A leg exoskeleton records how the shank moves. The sensor board needs a housing on the outer face of a bar 25 mm wide.

Datum: the board's middle, x across the bar, y up the leg.
- Board 33.5 x 25.5 x 1.6 mm, with pins below and plugs at both short ends, at y = 3.
- Two M3 screws at (-8, -8) and (8, -8) go through a lid, the board and the housing into the bar.
- A lead of 3.2 mm leaves at each end, through a rubber grommet 9 mm wide, 3 mm thick and 7.5 mm high. A pull on a lead must not reach its plug.
- A bracket's edge runs below, from (-18, -23) to (44, -10).
- Dust, lint and sweat must stay out; the lid is bedded in sealant.

Plan for 20 a year.

Leads get pulled, so strain relief shapes the ends. Each plug lies in a closed snout that reaches 29.5 mm from the middle. A slot there holds the grommet. Beyond it, a bar with a 4 mm wide gap underneath takes a cable tie, so a tug ends in the housing.

The body is 38 x 30 x 10 mm with 1.8 mm walls. The board rests 3 mm above the base, on a ledge and on two bosses round the screws, so tightening doesn't bend it. The floor between is sunk to 1.5 mm to make room for the pins. Corners of 4 mm radius keep about 1 mm from the bracket.

Snouts and slots open upward and the gaps under the tie bars downward, so a mould would need no slides, but 20 a year don't pay for even a plain one. Powder-printed PA12 makes them in one piece without supports, and it is tough enough for a housing that gets knocked.

CAD program (CadQuery, mm):

```python
"""Inertial case."""

import cadquery as cq

UP = (True, True, False)
CLEAR = {3: 3.4, 4: 4.5, 5: 5.5, 6: 6.6}
UNIT_L, UNIT_W, UNIT_H, UNIT_R, UNIT_WALL, UNIT_FLOOR, UNIT_BOARD_Z = 38, 30, 10, 4, 1.8, 1.5, 3
UNIT_SCREWS, UNIT_SOCKET_Y = [(-8, -8), (8, -8)], 3
SNOUT_END = 29.5
SNOUT_W = 12
SNOUT_BORE = 7
SNOUT_FLOOR = 2.5
GROMMET_AT = 25
GROMMET_T = 3
GROMMET_W = 9
SHANK_SNOUTS = (-1, 1)
UNIT_BOARD_L = 33.5
UNIT_BOARD_W = 25.5
LEAD_D = 3.2
TIE_TOP = 4.8
TIE_BAR = [(29, 0, 0), (31, 0, 0.5), (32, 2, 0), (36, 2, 0), (36.5, 0.5, 0), (38, 0.5, 0.5), (38, TIE_TOP, 1.5), (29, TIE_TOP, 0)]


def rounded_block(length, width, radius, y=0, z=0):
    return (
        cq.Workplane("XY", origin=(0, y, z))
        .box(length, width, UNIT_H, centered=UP)
        .edges("|Z")
        .fillet(radius)
    )


body = rounded_block(UNIT_L, UNIT_W, UNIT_R).union(
    rounded_block(2 * SNOUT_END, SNOUT_W, 1.5, y=UNIT_SOCKET_Y)
)
body = body.cut(
    rounded_block(UNIT_L - 2 * UNIT_WALL, UNIT_W - 2 * UNIT_WALL, UNIT_R - UNIT_WALL, z=UNIT_BOARD_Z)
)

# the board lies on a ledge and two bosses
bosses = cq.Workplane("XY").pushPoints(UNIT_SCREWS).circle(4).extrude(2 * UNIT_H)
body = body.cut(rounded_block(UNIT_BOARD_L - 2, UNIT_BOARD_W - 2, 1.5, z=UNIT_FLOOR).cut(bosses))

tie_bar = (
    cq.Workplane("XZ", origin=(0, UNIT_SOCKET_Y, 0))
    .polyline([(x, z) for x, z, r in TIE_BAR])
    .close()
    .extrude(4, both=True)
)
for x, z, r in TIE_BAR:
    if r:
        tie_bar = tie_bar.edges(cq.selectors.NearestToPointSelector((x, UNIT_SOCKET_Y, z))).fillet(r)

for side in SHANK_SNOUTS:
    for start, end, width, floor in (
        (0, GROMMET_AT, SNOUT_BORE, UNIT_BOARD_Z + 1),
        (GROMMET_AT, GROMMET_AT + GROMMET_T, GROMMET_W, SNOUT_FLOOR),
        (GROMMET_AT, SNOUT_END, LEAD_D + 0.8, TIE_TOP),
    ):
        body = body.cut(
            cq.Workplane("XY", origin=(side * (start + end) / 2, UNIT_SOCKET_Y, floor))
            .box(end - start, width, UNIT_H, centered=UP)
        )
    body = body.union(tie_bar if side > 0 else tie_bar.mirror("YZ"))

result = body.cut(
    cq.Workplane("XY", origin=(0, 0, -1)).pushPoints(UNIT_SCREWS).circle(CLEAR[3] / 2).extrude(UNIT_H + 2)
)
```
